- Seals a round cover on the shoulder of a robot's arm against grinding dust and splashes, to IP54.
- The arm's opening is 202 mm across, in a machined rim that is flat out to 234 mm across, where its edge starts to round off at a 6 mm radius.
- The cover is a flat steel disc, 238 across and 3 thick.
- Eight M5 screws hold it, evenly spaced on a 221 mm circle about the same centre.
- The cover comes off for greasing and must seal again when it goes back.
- The joint carries no load but the screws' pull, and swings with the arm.
- Needed: 400 a year.

The screws are 221 × sin 22.5° = 85 mm apart, and a 3 mm cover would bow between them over a hard gasket. Soft closed-cell foam needs little pressure and keeps water out of its cut edge.

It is 2 mm thick and squeezed to 1.3 mm, about a third, which takes up small waves in cover and rim. No stop sets this gap, and screws pulled up tight would flatten the foam, which might then not seal again. So each screw is turned only 0.7 / 0.8 = 7/8 of a turn after its head touches the cover, a little at a time all round, and medium threadlocker holds it there.

The ring is 238 mm outside and 202 inside, 18 mm wide, so it covers the 16 mm of flat land without reaching into the opening. Its outer 2 mm lie over the rim's rounded edge, which drops 0.3 mm there, so that the foam is still squeezed to 1.6 mm. Its eight holes are 5.5 mm, clear of the M5 threads. The narrowest foam beside a hole is 5.75 mm, on the outer side, and there is 6.75 mm on the inner side.

A steel-rule die cuts outline, opening and holes in one stroke.

The model, in build123d:

```python
"""Shoulder gasket."""

import math
from typing import NamedTuple
from build123d import *

UPPER_ARM = 915
LEAD_IN = 0.5
CLEARANCE = {3: 3.4, 4: 4.5, 5: 5.5, 6: 6.6, 8: 9, 10: 11, 12: 13.5, 16: 18}
DRILL_POINT, TWIST_POINT = 140, 118
GASKET = 2


def polar(radius, angle):
    return (radius * math.cos(math.radians(angle)), radius * math.sin(math.radians(angle)))


def ring(count, circle):
    """Evenly spaced spots, half a step off the x axis."""
    return [polar(circle / 2, (k + 0.5) * 360 / count) for k in range(count)]


class Cycloid(NamedTuple):
    carrier: float
    body: float
    flange: float
    flange_from: float
    flange_to: float
    width: float
    bore: float
    case_spots: list
    case_screw: int
    out_spots: list
    out_screw: int
    dowel_at: float
    ratio: float

    @property
    def case_dowel(self):
        """On the circle of the case's screws, midway between two."""
        return (round(math.hypot(*self.case_spots[0])), 0)


J2_GEAR = Cycloid(204, 240, 294, 52, 80, 104, 38, ring(12, 270), 12, ring(12, 160), 12, 80, 129)
J3_GEAR = Cycloid(150, 182, 222, 40, 62, 84, 36, ring(8, 204), 10, ring(8, 118), 10, 59, 121)
HUBS = [(0, 125, 100, 243, J2_GEAR), (UPPER_ARM, 92, 73, 208, J3_GEAR)]  # along, radius, cup radius, far face, reducer
SLOT_TRAVEL = 4


class Seat(NamedTuple):
    """A machined round recess below the place's plane; with inner, a ring-shaped one."""
    place: Location
    across: float
    depth: float
    inner: float = 0
    lead_in: float = LEAD_IN


def point_of(drill, angle=DRILL_POINT):
    return drill / 2 / math.tan(math.radians(angle / 2))


def facing_up(points):
    """The same corners, anticlockwise."""
    turn = sum(a[0] * b[1] - a[1] * b[0] for a, b in zip(points, points[1:] + points[:1]))
    return points if turn > 0 else points[::-1]


def disc(across, place=Location()):
    with BuildSketch() as sketch:
        Circle(across / 2)
    return place * sketch.sketch


def half_section(points, rounds=()):
    """A section of (radius, z) to revolve about z; rounds: (corner's index, radius)."""
    with BuildSketch() as sketch:
        Polygon(*facing_up(list(points)), align=None)
        for index, radius in rounds:
            fillet(sketch.vertices().sort_by_distance((*points[index], 0))[0], radius)
    return Plane.XZ * sketch.sketch


def spun(points, rounds=(), place=Location()):
    with BuildPart() as part:
        revolve(half_section(points, rounds), Axis.Z)
    return place * part.part


def hole_section(h):
    points = [(0, 0)]
    if h.sink:
        points += [(h.sink / 2, 0), (h.sink / 2, -h.sink_deep)]
    top = -h.sink_deep
    if h.tap:
        points += [(h.tap / 2, top), (h.tap / 2, -h.thread)]
        top = -h.thread
    if h.ream:
        pilot = h.drill - 0.2
        floor = [(0, -h.depth - point_of(pilot, TWIST_POINT))] if h.jig else [(pilot / 2, -h.depth - 1), (0, -h.depth - 1 - point_of(pilot))]
        return points + [(h.drill / 2, top), (h.drill / 2, -h.depth), (pilot / 2, -h.depth), *floor]
    return points + ([(h.drill / 2, top), (h.drill / 2, -h.depth), (0, -h.depth - point_of(h.drill))] if h.drill else [(0, top)])


def machine(*features):
    """Cuts seats and holes out of the piece being built."""
    for f in features:
        if isinstance(f, Seat):
            r, c = f.across / 2, f.lead_in
            mouth = [(r, -c), (r + c, 0)] if c else [(r, 0)]
            add(spun([(f.inner / 2, 0), (f.inner / 2, -f.depth), (r, -f.depth), *mouth], place=f.place), mode=Mode.SUBTRACT)
        else:
            tool = spun(hole_section(f))
            add([f.place * Pos(*spot) * tool for spot in f.spots], mode=Mode.SUBTRACT)


def hub_spots(radius, cup):
    return ring(8, radius + cup - 4)


def pierced(sketch, spots=(), across=0, slots=(), windows=()):
    with BuildSketch() as face:
        add(sketch)
        if spots:
            with Locations(*spots):
                Circle(across / 2, mode=Mode.SUBTRACT)
        for spot, wide, angle in slots:
            with Locations(spot):
                SlotCenterToCenter(SLOT_TRAVEL, wide, rotation=angle, mode=Mode.SUBTRACT)
        for window in windows:
            add(window, mode=Mode.SUBTRACT)
    return face.sketch


def plate(face, thick, *cuts):
    with BuildPart() as part:
        extrude(face, thick, dir=(0, 0, 1))
        machine(*cuts)
    return part.part


def gasket(outline, opening, spots, screw):
    return plate(pierced(outline, spots, CLEARANCE[screw], windows=[opening]), GASKET)


hub = HUBS[0]

_, radius, cup, *_ = hub

result = gasket(disc(2 * radius - 12), disc(2 * cup + 2), hub_spots(radius, cup), 5)
```
